Job: close a robot mower's battery bay from below and carry the pack. Origin at the centre of the bay's mouth, z up into the bay, mm.

- Bay: 62 × 144, corners 6, walls leaning in by 1° as they rise. A lead-in 0.6 high widens the mouth by 0.5 a side.
- Pack: 58 × 138 and 0.68 kg, its underside at z 9. Foam above presses it down.
- Seal: a rubber ring, 57 × 139 inside with 3.5 corners, 3 high. It works against the bay's wall at z 5 and needs 0.5 free above and below.
- Screws, 3.5, from below into the hull at (-22, ±84) and (20, ±84).
- The surrounding guard leaves an opening that ends at x 39 and y ±93; forward there is room to x -45.
- Ground side: hose jets, mud and scrapes. Keep within 7 below the mouth, screw heads included.
- 100,000 a year.

The cover is a flat plate for the screws with a spigot that enters the bay. Both come from one moulding in PP-GF30, which is stiff and does not swell in the wet.

The plate is 74 × 184 mm and 3 mm thick, with 3.9 mm screw holes. It seats on the hull all round the mouth and stays inside the guard's opening.

The spigot has about 0.47 mm of play a side just above the bay's lead-in and, as the walls lean in, about 0.35 just above the groove. It rises to z 9, narrowing above the seal so that it finds its way in. Round it runs a groove 4 mm high, centred on z 5, whose floor fits the ring's inside. Two slides form it, since it lies across the tool's pull.

A solid spigot would sink and warp, so it is hollow with a 1.8 mm wall behind the groove. Four ribs one way and two the other, each 2 mm thick, fill the hollow up to z 9. They carry the pack and stiffen the plate against knocks from below.

CAD program (CadQuery, mm):

```python
"""Battery cover, in the mower's coordinates: the centre of the bay's mouth lies at (58, 0, 58)."""

import math
import cadquery as cq

WALL = 3
DRAFT = 1
SIDES = (-1, 1)
BIG_CLEAR = 3.9
REAR_FLOOR = 58
BATTERY_Z = 67
MIDDLE = 58
BAY_PLAN = (62, 144, 6)  # length in x, length in y, corner radius
BAY_SCREWS, BAY_GAP, BAY_SEAL, BAY_SQUEEZE, BAY_CREST, BAY_GROOVE = [(36, 84), (78, 84)], 0.5, 3, 0.5, 63, 4
COVER_PLAN = (74, 184, 8)
GROOVE_FLOOR = BAY_SQUEEZE - BAY_SEAL


def outline(plan, z, grow=0):
    """A rounded rectangle at height z, set out by grow."""
    length, width, radius = plan
    sketch = cq.Sketch().rect(length + 2 * grow, width + 2 * grow).vertices().fillet(radius + grow)
    return cq.Workplane("XY", origin=(MIDDLE, 0, z)).placeSketch(sketch)


def make_battery_cover():
    """A deep ribbed spigot carries the seal in its groove, and the pack."""
    under, low, high = REAR_FLOOR - WALL, BAY_CREST - BAY_GROOVE / 2, BAY_CREST + BAY_GROOVE / 2
    lead = high + 0.6
    lead_angle = math.degrees(math.atan2(0.8, BATTERY_Z - lead))

    # plate and spigot, with the seal's groove around it
    cover = (
        outline(COVER_PLAN, under).extrude(WALL)
        .union(outline(BAY_PLAN, REAR_FLOOR, -BAY_GAP).extrude(low - REAR_FLOOR))
        .union(outline(BAY_PLAN, low, GROOVE_FLOOR).extrude(high - low))
        .union(outline(BAY_PLAN, high, -BAY_GAP).extrude(lead - high))
        .union(outline(BAY_PLAN, lead, -BAY_GAP).extrude(BATTERY_Z - lead, taper=lead_angle))
    )

    # drafted pocket
    pocket = outline(BAY_PLAN, BATTERY_Z, GROOVE_FLOOR - 1.8).extrude(REAR_FLOOR - BATTERY_Z, taper=DRAFT)
    cover = cover.cut(pocket)

    # ribs
    root = cq.Workplane("XY", origin=(MIDDLE, 0, REAR_FLOOR - 1))
    height = BATTERY_Z - REAR_FLOOR + 1
    cross_ribs = root.pushPoints([(0, y) for y in (-42, -14, 14, 42)]).rect(55, 2).extrude(height, taper=0.6)
    long_ribs = root.pushPoints([(x - MIDDLE, 0) for x in (48, 68)]).rect(2, 137).extrude(height, taper=0.6)
    cover = cover.union(cross_ribs).union(long_ribs)

    # screw holes
    screws = (
        cq.Workplane("XY", origin=(0, 0, under))
        .pushPoints([(x, s * y) for x, y in BAY_SCREWS for s in SIDES])
        .circle(BIG_CLEAR / 2)
        .extrude(WALL)
    )
    return cover.cut(screws)


result = make_battery_cover()
```
